We need 100 left side walls a year for a robot base; each ties the floor plate to the deck and carries a wheel drive. Measure x left, y rearward and z up from the ground under the axle's middle. The floor plate's top is at z 108 and the deck's underside at z 375, both with M5 screws at x 99, y -165, -100, 100 and 222. The drive seats at x 120, with M5 screws at y ±123, z 133 and 152, and M6 nuts at y/z -123/262, -55/208 and 123/262.

A 61 mm square motor passes through at y 51, z 322 and rides 12 mm up and down. A central battery, 182 mm wide, lies between y -184 and 240. A shelf inside takes M4 screws at y 120 and 220, z 298, and two sleeved cables cross side by side at y 135, z 338. Expect 500 N down from the deck and 260 N up from the drive's springs.

The wall has to join two plates 267 mm apart and offer a flat face to the drive, so one folded channel does it: 5 mm 5052 sheet, laser-cut, bent twice, then drilled and tapped in a jig. Both flanges turn inward, which leaves the outside flat. They are 28 mm wide and end at x 92, 1 mm from the battery.

The thickness gives an M5 thread one diameter of length, so the deck's screws and the drive's four screws need no nuts. The floor screws pass through clearance holes. Three 6 mm holes take pressed-in studs for the drive's nuts.

The motor's notch is 66 mm wide and starts at z 276. That leaves 2.5 mm at each side and 3.5 mm under the motor at its lowest. It is open at the top and interrupts the upper flange, which still has two screws on each side of the gap. A 22 mm hole takes the two cables' grommet.

The part in build123d (millimetres):

```python
"""Left wall. The two motors pass each other, so each wall has its notch at another place."""

from build123d import *

CLEAR = {2.5: 2.9, 3: 3.4, 4: 4.5, 5: 5.5, 6: 6.6, 8: 9}
PLATE_T, FLOOR_Z, DECK_TOP = 8, 100, 383
FLOOR_TOP, DECK_Z = FLOOR_Z + PLATE_T, DECK_TOP - PLATE_T
WALL_X, WALL_T, WALL_FRONT, WALL_REAR, WALL_FLANGE = 120, 5, -184, 240, 28
WALL_SCREWS = [(s * 99, y) for s in (1, -1) for y in (-165, -100, 100, 222)]
BULKHEAD_Y = -185
BULKHEAD_T = 3
SHELF_SCREWS = [(120, 298), (220, 298)]  # y, z
DOCK_PORT = (136, 155)  # outside the wall, so that the charging leads stay out of the battery's way
FLOOR_PORTS = [(-40, -226), (40, -226), DOCK_PORT]
LIGHT_PORT, SCANNER_PORT = (135, 338), (0, 345)  # y, z and x, z
BOUNCE = 12  # each way: the foot and the crest of a 1 in 12 ramp take 10.4, a sill 10
MOTOR_Y = 51
MOTOR_Z = 322
MOTOR_GAP, MOTOR_SILL = 33, MOTOR_Z - BOUNCE - 34  # the motor passes frame and wall above this sill
FRAME_SCREWS = [(s * 123, z) for s in (1, -1) for z in (133, 152)]  # y, z
FRAME_STUDS = [(-123, 262), (-55, 208), (123, 262)]  # y, z
X, Y, Z = Vector(1, 0, 0), Vector(0, 1, 0), Vector(0, 0, 1)
CUT = Mode.SUBTRACT


def at(point, way=Z, across=None):
    """A place at a point, with its z along way and its x along across."""
    return Plane(origin=Vector(point), z_dir=Vector(way), x_dir=across).location


def level(points, z, way=Z):
    return [at((x, y, z), way) for x, y in points]


def sideways(points, x, way=X):
    return [at((x, y, z), way) for y, z in points]


def facing(points, y, way=-Y):
    return [at((x, y, z), way, X) for x, z in points]


def block(xs, ys, zs, mode=Mode.ADD, r=0, along=Axis.Z):
    """A box between limits; a single number stands for plus and minus."""
    spans = [sorted(v) if isinstance(v, (tuple, list)) else (-v, v) for v in (xs, ys, zs)]
    box = Solid.make_box(*(b - a for a, b in spans), Plane(tuple(a for a, b in spans)))
    add(box.fillet(r, box.edges().filter_by(along)) if r else box, mode=mode)


def drill(places, d, depth):
    """Holes that go down from places."""
    with Locations(*places):
        Cylinder(d / 2, depth, align=(Align.CENTER, Align.CENTER, Align.MAX), mode=CUT)


def strip(plane, path, t, bend=1):
    """The section of bent sheet along its middle line; bend is the inner radius, in thicknesses."""
    with BuildSketch(plane) as sketch:
        with BuildLine():
            FilletPolyline(*path, radius=(bend + 0.5) * t)
        trace(line_width=t)
    return sketch.sketch


PORTS = {"Floor": (level(FLOOR_PORTS, FLOOR_TOP), 18, PLATE_T), "Wall": ([at((s * WALL_X, *LIGHT_PORT), s * X) for s in (1, -1)], 22, WALL_T),
         "Bulkhead": (facing([SCANNER_PORT], BULKHEAD_Y - BULKHEAD_T), 25, BULKHEAD_T)}
side = 1

x, tip = side * (WALL_X - WALL_T / 2), side * (WALL_X - WALL_FLANGE)
path = [(tip, FLOOR_TOP + WALL_T / 2), (x, FLOOR_TOP + WALL_T / 2), (x, DECK_Z - WALL_T / 2), (tip, DECK_Z - WALL_T / 2)]
screws = [p for p in WALL_SCREWS if p[0] * side > 0]
with BuildPart() as wall:
    extrude(strip(Plane.XZ.offset(-WALL_FRONT), path, WALL_T, bend=1.5), WALL_REAR - WALL_FRONT, dir=Y)
    block(WALL_X, (side * MOTOR_Y - MOTOR_GAP, side * MOTOR_Y + MOTOR_GAP), (MOTOR_SILL, DECK_TOP), CUT, r=4, along=Axis.X)
    drill(level(screws, FLOOR_TOP + WALL_T), CLEAR[5], WALL_T)
    drill(level(screws, DECK_Z), 5, WALL_T)
    drill(sideways(FRAME_SCREWS, side * WALL_X, side * X), 5, WALL_T)
    drill(sideways([(side * y, z) for y, z in FRAME_STUDS], side * WALL_X, side * X), 6, WALL_T)
    drill(sideways(SHELF_SCREWS, side * WALL_X, side * X), CLEAR[4], WALL_T)
    drill(*PORTS["Wall"])

result = wall.part
```
